A taper roller bearing in a robot's elbow needs a cap that holds its outer ring and closes the joint on the side where no shaft comes out.

Take the arm plate's outer face as z = 0, on the bearing's axis. The outer ring is Ø42 and stands 4.5 mm proud. On it lies a shim, 37 × 42 mm, nominally 0.5 thick and chosen in steps of 0.05 until the play is gone; the cap has to press on that shim. Inside Ø37 the bearing's cage turns and needs room up to z 6.5. The plate offers six M2.5 threads on Ø50.

The ring pushes outward with about 300 N. A neighbouring cover ends 32 mm from the axis. Grease must stay in and dust out. Quantity: 100 a year.

The cap must press on a narrow ring and touch nothing that turns. It is turned from 6061-T6 from both sides, Ø57 and 8 mm thick, which leaves 3.5 mm to the cover.

Underneath it has two steps. The first, Ø42.1 and 5 mm deep, fits over the proud ring and bears on the shim. The second, Ø37 and 6.5 mm deep, gives the cage its room and leaves a closed roof of 1.5 mm. The roof carries no load, because the thrust goes into the shoulder between the two steps.

Six M2.5 screws share the 300 N, 50 N each. Their heads sink 2.5 mm into counterbores, flush with the face. The counterbores leave 0.9 mm to the rim, and 0.4 mm at the top, where the edge is chamfered.

The model, in CadQuery:

```python
"""Elbow cap."""

import cadquery as cq

LEAD_IN = 0.5
CLEARANCE = {2: 2.4, 2.5: 2.9, 3: 3.4, 4: 4.5, 5: 5.5, 6: 6.6}
COUNTERBORE = {2: 4.4, 2.5: 5.2, 3: 6.2, 4: 7.6, 5: 9.5, 6: 11}

ELBOW_CAP = dict(d=57, circle=50, screw=2.5, start=0)
CAP_THICK, CUP_PROUD, CUP_SHIM = 8, 4.5, 0.5  # the shim is picked in steps of 0.05 until the bearings run without play
CAP_RECESS, CAP_RELIEF, ABUTMENT = CUP_PROUD + CUP_SHIM, CUP_PROUD + 2, 37  # the cage of a 32004 X needs this room


def cap_outline(cap, bore=0):
    """A cap presses through its shim on the cup of a 32004 bearing, and stands clear of its cone."""
    return [
        (bore / 2, CAP_RELIEF),
        (ABUTMENT / 2, CAP_RELIEF),
        (ABUTMENT / 2, CAP_RECESS),
        (21.05, CAP_RECESS),
        (21.05, 0.3),
        (21.05 + 0.3, 0),
        (cap["d"] / 2, 0),
        (cap["d"] / 2, CAP_THICK - LEAD_IN),
        (cap["d"] / 2 - LEAD_IN, CAP_THICK),
        (bore / 2, CAP_THICK),
    ]


cap = ELBOW_CAP
bore = 0

result = (
    cq.Workplane("XZ")
    .polyline(cap_outline(cap, bore))
    .close()
    .revolve(360, (0, 0), (0, 1))
    .faces(">Z")
    .workplane(origin=(0, 0, CAP_THICK))
    .polarArray(cap["circle"] / 2, cap["start"], 360, 6)
    .cboreHole(CLEARANCE[cap["screw"]], COUNTERBORE[cap["screw"]], cap["screw"])
)
```
